Sea water runs through this motor's rotor at up to 3,750 rpm and must not reach its magnets, glue lines or bare steel; 2,000 rotors a year. From the rotor's mouth, a spacing ring with a 42 mm bore lies 0.6 mm deep in a 47.6 mm recess, fourteen magnets, 8 mm wide, bedded in the can's 45.6 mm bore with their faces on a 41.6 mm circle, run from 3 to 31 mm, and a cap with a 42 mm bore closes the front with a web at 40 mm. Between the magnets stand fingers, the ring's up to 5.8 mm and the cap's from 28 mm. Inside stands a fixed core, 40.4 mm across, up to 35.5 mm, which needs at least 0.3 mm of water round it, and a key must still pass two 3.1 mm holes through the wall at 37.5 mm.

Separate coats on magnets, ring and cap would meet in seams, and water starts there. One lining from mouth to web has none. It is epoxy, a thermoset (listed as bakelite, its nearest match), cast under vacuum so that it also fills the gaps between neighbouring magnets.

Over the magnets there is room for only 0.3 mm, too thin to cast. The resin is cast round a drafted mandrel with over a millimetre to spare at the mouth, then bored to 41.2 mm, true to the cap. That leaves 0.2 mm of resin on the magnets and 0.4 mm of water round the core.

The boring stops 37 mm deep, 1.5 mm past the core's end. Beyond it the bore stays as cast, 38 mm at the web, with 0.6 degrees of draft to free the mandrel.

At the mouth the resin covers the ring by 0.6 mm, flush with the can. The two key holes are drilled through afterwards.

The model, in FreeCAD:

```python
"""Rotor coating. One lining from the can's mouth to the cap's web: water meets no magnet, finger, glue line or steel of the bore; its origin is the middle of the can's mouth, and z runs toward the web."""

import math
import FreeCAD as App
import Part
from FreeCAD import Vector

BODY_D = 50
BASE_H = 12.6
RUNNING_GAP = 0.4
CAN_L = 34
CAP_H = 11
LEAD_IN = 0.3
CAN_Z = BASE_H + RUNNING_GAP
FACE_Z = CAN_Z + CAN_L + CAP_H
CAN_BORE = 45.6  # its wall is the return path of the magnets' flux
POLES = 14
MAGNET_L, MAGNET_W, MAGNET_T = 28, 8, 2  # thickness with its glue line
MAGNET_BORE = CAN_BORE - 2 * MAGNET_T
POCKET_PLAY = 0.2  # across a magnet and along it: a glue line, full of the epoxy that the magnet is bedded in, and shut in by the lining
RING_SEAT_D, RING_SEAT_H = 47.6, 2.8  # in the can's mouth: the magnet ring stops on its shoulder
RING_RECESS = 0.6  # resin covers the ring so deep, flush with the can's end
RING_BORE = 42
FINGER_H = 3
MAGNET_Z = CAN_Z + RING_SEAT_H + POCKET_PLAY
RESIN_SKIN = 0.2  # on magnets and teeth, cast thicker and turned to size; 0.4 of the 0.8 magnetic gap stays open
COATING_BORE, COATING_BORED = MAGNET_BORE - 2 * RESIN_SKIN, 37  # so deep from the can's mouth; beyond that it stays as cast
COATING_CAST_BORE = 38  # at the cap's web
CAST_DRAFT = 0.6
HUB_PCD = 27.5
GRUB_FROM_FACE = 7.5
GRUB_Z = FACE_Z - GRUB_FROM_FACE
GRUB_COUNT = 2  # the second lies opposite, for balance
KEY_HOLE_D = 3.1  # lets the grub screw and its key through the rim
WEB_T = 5
SPIGOT_L = CAN_Z + CAN_L - MAGNET_Z - MAGNET_L
ORIGIN, X_AXIS, Z_AXIS = Vector(0, 0, 0), Vector(1, 0, 0), Vector(0, 0, 1)


def turned(*corners):
    """The half section of a turned piece, through (diameter, z) corners."""
    points = [Vector(d / 2, 0, z) for d, z in corners]
    return Part.Face(Part.makePolygon(points + points[:1]))


def groove(d, floor_d, start, end):
    """The four corners of a square groove in a half section."""
    return (d, start), (floor_d, start), (floor_d, end), (d, end)


def polar(shape, count):
    """Copies of a shape, evenly round the z axis."""
    return Part.makeCompound([shape.rotated(ORIGIN, Z_AXIS, i * 360 / count) for i in range(count)])


def key_holes():
    """The ways for the grub screws and their key through the cap's rim, at z = 0."""
    hole = Part.makeCylinder(KEY_HOLE_D / 2, (BODY_D - HUB_PCD) / 2, Vector(HUB_PCD / 2, 0, 0), X_AXIS)
    return polar(hole, GRUB_COUNT)


def arc_segment(back_d):
    """A magnet's section round the motor's axis, along +x."""
    y = MAGNET_W / 2
    inner_x = math.sqrt((MAGNET_BORE / 2) ** 2 - y ** 2)
    outer_x = math.sqrt((back_d / 2) ** 2 - y ** 2)
    edges = [
        Part.LineSegment(Vector(inner_x, -y, 0), Vector(outer_x, -y, 0)).toShape(),
        Part.Arc(Vector(outer_x, -y, 0), Vector(back_d / 2, 0, 0), Vector(outer_x, y, 0)).toShape(),
        Part.LineSegment(Vector(outer_x, y, 0), Vector(inner_x, y, 0)).toShape(),
        Part.Arc(Vector(inner_x, y, 0), Vector(MAGNET_BORE / 2, 0, 0), Vector(inner_x, -y, 0)).toShape(),
    ]
    return Part.Face(Part.Wire(edges))


def bedded_magnets():
    """All the magnets with the glue that they are bedded in, at their height from the can's mouth."""
    magnet = arc_segment(CAN_BORE).extrude(Vector(0, 0, MAGNET_L))
    return polar(magnet.translated(Vector(0, 0, MAGNET_Z - CAN_Z)), POLES)


def cast_bore(z):
    """The lining's bore as the mandrel leaves it, so far from the can's mouth."""
    return COATING_CAST_BORE + 2 * (FACE_Z - WEB_T - CAN_Z - z) * math.tan(math.radians(CAST_DRAFT))


def lining_back():
    """The corners of the lining's half section from the mouth to the web: round the ring, along the can between the fingers' tips, and along the cap."""
    return ((RING_SEAT_D + 2 * LEAD_IN, 0), (RING_SEAT_D, LEAD_IN), (RING_SEAT_D, RING_RECESS), (RING_BORE, RING_RECESS),
            *groove(RING_BORE, CAN_BORE, RING_SEAT_H + FINGER_H, CAN_L - SPIGOT_L - FINGER_H), (RING_BORE, FACE_Z - WEB_T - CAN_Z))


coating = turned(
    (COATING_BORE, LEAD_IN), (COATING_BORE + 2 * LEAD_IN, 0), *lining_back(), (COATING_CAST_BORE, FACE_Z - WEB_T - CAN_Z),
    (cast_bore(COATING_BORED), COATING_BORED), (COATING_BORE, COATING_BORED)).revolve(ORIGIN, Z_AXIS, 360)
coating = coating.cut(bedded_magnets())
coating = coating.cut(key_holes().translated(Vector(0, 0, GRUB_Z - CAN_Z)))

result = coating
Part.show(result)
```
